A prosthetic elbow holds at any angle because a jaw jams on a smooth ring. Two equal jaws face each other, one for each direction. Radii are from the elbow axis, angles from the drive pin, heights from the ring's middle plane.

- Ring: hardened, ground, 22 mm inner and 28 mm outer radius, 8 mm wide.
- Drive pin: 5 mm, at 9.8 mm radius. It pushes the jaw along the ring with 2.55 kN.
- The jaw must hold with a friction of 0.08, and let go when turned by up to 5°.
- A spring leg and a release finger act on it at 11.5 mm radius and 113°, between 9.6 and 15 mm height on one side.
- Room: frame plates at ±7.5 mm, cut away where spring and finger act, housing at 35 mm radius, an 8 mm axle in the centre.
- Wet or oily; 600 a year.

The jaw is a fork over the ring. A pressed-in 10 mm bearing roller bears on the ring's inside at 33.5°, and the slot's flat floor on its outside at 19.5°. With these 14° between them, the pin's push becomes about 7.5 kN of squeeze. The friction needed is then 25 N m / (7.5 kN × 22 mm + 7.4 kN × 28 mm) = 0.067.

Such contacts need hard steel, and damp asks for stainless: 420, milled and slotted from bar, hardened, then ground at the roller's seat and the floor.

The slot is 8.4 mm wide between 3 mm cheeks. Behind the floor 5.2 mm of metal bends at about 330 MPa. Two 1.5 mm holes round off the slot's corners.

The pin bears in an open hollow of 4 mm radius, so the jaw can centre itself on the ring. One cheek has a tail with a 4 mm stud for spring and finger.

CAD program (build123d, mm):

```python
"""Lock jaw. A hardened stainless fork over the rail: its ground floor bears on the outer face, a bearing roller on the inner one."""

import math
from build123d import *

RAIL_IN = 22
RAIL_OUT = 28
DRIVE_R = 9.8
DRIVE_D = 5
CRADLE_R, CRADLE_ANGLE, CRADLE_LIPS = 4, 115, (90, 145)  # the hollow that the drive pin bears in, open so that the jaw centres itself on the rail
JAW_T, JAW_GAP, JAW_R, JAW_FACE, JAW_SIDE, JAW_CORNER, JAW_AXLE_ROOM = 14.4, 8.4, 33.2, 3, 12.3, 23.5, 5.5
JAW_RELIEF_D, JAW_RELIEF_Z = 1.5, 3.55  # two holes round off the slot's corners
GRIP_ANGLE, CONTACT_ANGLE = 33.5, 19.5  # where a jaw touches the rail inside and outside: it holds 25 N m from a friction of 0.08, wet or oily too
GRIP_D = 10
GRIP_BOSS = 7.5
GRIP_TIGHT = 0.02
STUD_R, STUD_ANGLE, STUD_D, STUD_END, STUD_BOSS, STUD_ROOT = 11.5, 113, 4, 15.4, 3.2, 0.5  # on the jaw's tail, for its spring and its release arm
LEAD_IN = 0.3
HUNG = (Align.CENTER, Align.CENTER, Align.MAX)


def sin(degrees):
    return math.sin(math.radians(degrees))


def cos(degrees):
    return math.cos(math.radians(degrees))


def polar(radius, angle):
    return radius * cos(angle), radius * sin(angle)


GRIP_R = RAIL_IN - GRIP_D / 2


def facing(x, y, z):
    """A place whose z points to -y."""
    return Pos(x, y, z) * Rot(90, 0, 0)


GRIP, STUD = polar(GRIP_R, GRIP_ANGLE), polar(STUD_R, STUD_ANGLE)


def spun(outline):
    """A turned body about z from its half section of (radius, z) points."""
    with BuildPart() as body:
        with BuildSketch(Plane.XZ):
            Polygon(*outline, align=None)
        revolve(axis=Axis.Z)
    return body.part


def lead_in(diameter):
    """The chamfer at the mouth of a bore, at z = 0."""
    return spun([(0, 1), (diameter / 2 + LEAD_IN, 1), (diameter / 2 + LEAD_IN, 0), (0, -diameter / 2 - LEAD_IN)])


def tangents(a, ra, b, rb):
    """Where the line on the right of the way from circle a to circle b touches them."""
    angle = math.degrees(math.atan2(b[1] - a[1], b[0] - a[0]) - math.acos((ra - rb) / math.dist(a, b)))
    return [(c[0] + r * cos(angle), c[1] + r * sin(angle)) for c, r in ((a, ra), (b, rb))]


def cradle_point(angle):
    return Vector(DRIVE_R, 0) - Vector(polar(CRADLE_R - DRIVE_D / 2, CRADLE_ANGLE)) + Vector(polar(CRADLE_R, angle))


def jaw_outline(tail):
    """Only one cheek has the tail."""
    corner, (outer_lip, inner_lip) = (JAW_CORNER, JAW_SIDE), [tuple(cradle_point(a))[:2] for a in CRADLE_LIPS]
    heel, toe = [(math.sqrt(JAW_R**2 - y**2), y) for y in (JAW_FACE, JAW_SIDE)]
    with BuildSketch() as outline:
        with BuildLine():
            ThreePointArc(inner_lip, cradle_point(CRADLE_ANGLE), outer_lip)
            Line(outer_lip, heel)
            RadiusArc(heel, toe, -JAW_R)
            Line(toe, corner)
            flank = Line(*tangents(corner, 0, GRIP, GRIP_BOSS))
            back = Line(*tangents(GRIP, GRIP_BOSS, *((STUD, STUD_BOSS) if tail else (inner_lip, 0))))
            TangentArc(flank @ 1, back @ 0, tangent=flank % 1)
            if tail:
                belly = tangents(STUD, STUD_BOSS, (0, 0), -JAW_AXLE_ROOM), tangents((0, 0), -JAW_AXLE_ROOM, inner_lip, 0)
                TangentArc(back @ 1, belly[0][0], tangent=back % 1)
                TangentArc(belly[0][1], belly[1][0], tangent=Line(*belly[0]) % 1)
                Line(*belly[1])
        make_face()
        fillet(outline.vertices().sort_by_distance(corner)[0], 3.5)
        fillet([outline.vertices().sort_by_distance(p)[0] for p in (heel, toe)], 0.8)
    return outline.sketch


JAW_RELIEFS = [Rot(0, 0, CONTACT_ANGLE) * facing(RAIL_OUT, 0, side * JAW_RELIEF_Z) for side in (-1, 1)]

with BuildPart() as jaw:
    extrude(jaw_outline(False), amount=JAW_T / 2, both=True)
    extrude(Plane.XY.offset(-JAW_T / 2) * jaw_outline(True), amount=(JAW_T - JAW_GAP) / 2, dir=(0, 0, 1))
    with Locations(Rot(0, 0, CONTACT_ANGLE)):
        Box(2 * RAIL_OUT, 2 * RAIL_OUT, JAW_GAP, mode=Mode.SUBTRACT)
    with Locations(*JAW_RELIEFS):
        Cylinder(JAW_RELIEF_D / 2, 2 * JAW_SIDE, mode=Mode.SUBTRACT)
    with Locations((*STUD, -JAW_T / 2)):
        Cylinder(STUD_D / 2, STUD_END - JAW_T / 2, align=HUNG)
    fillet(jaw.edges().filter_by(GeomType.CIRCLE).filter_by(lambda e: abs(e.radius - STUD_D / 2) < 0.01).sort_by(Axis.Z)[-1], STUD_ROOT)
    with Locations((*GRIP, JAW_T / 2)):
        add(lead_in(GRIP_D), mode=Mode.SUBTRACT)
        Hole((GRIP_D - GRIP_TIGHT) / 2)

result = jaw.part
```
